Between a gripper's cross pin and the fork of each finger runs a small roller. It turns on a fixed, hardened 2.02 mm pin. The fork is hardened steel, 2 mm thick, with flat flanks 3.65 mm apart, and the roller covers about 1.3 mm of it in each stroke, 180 cycles a minute. Two rollers stand side by side in a slot 4.2 mm wide and turn opposite ways, so each has half of that width. In running, the fork presses with up to 78 N; a hard push on the finger can bring 324 N. Everything is greased at assembly; rollers, forks and pivots are regreased in service through the open slot in the gripper's body. Order quantity is 6,000 a year.

The fork sets the diameter: 3.6 mm leaves 0.05 mm of play, so the roller bears on one flank and rolls instead of jamming between both. A width of 2 mm matches the fork and lets two rollers share the slot with 0.2 mm to spare.

On a flat flank, 78 N over 1.8 mm of line contact gives about 940 MPa of surface pressure. That calls for bearing steel, so it is 100Cr6 at 60 HRC with its rim ground after hardening.

The 2.08 mm bore runs directly on the pin with 0.06 mm of play for grease. The wall is then 0.76 mm, too thin to hold needles or a bush. Edges are broken by only 0.1 mm, to keep the contact line long. Each piece is drilled, bored and parted from drawn rod.

The part in build123d (millimetres):

```python
"""Roller."""

from build123d import *

ROLLER_D, ROLLER_BORE, ROLLER_W, ROLLER_EDGE = 3.6, 2.08, 2, 0.1  # one for each fork, since they turn opposite ways

with BuildPart() as roller:
    Cylinder(ROLLER_D / 2, ROLLER_W)
    Hole(ROLLER_BORE / 2)
    chamfer(roller.edges().filter_by(GeomType.CIRCLE), ROLLER_EDGE)

result = roller.part
```
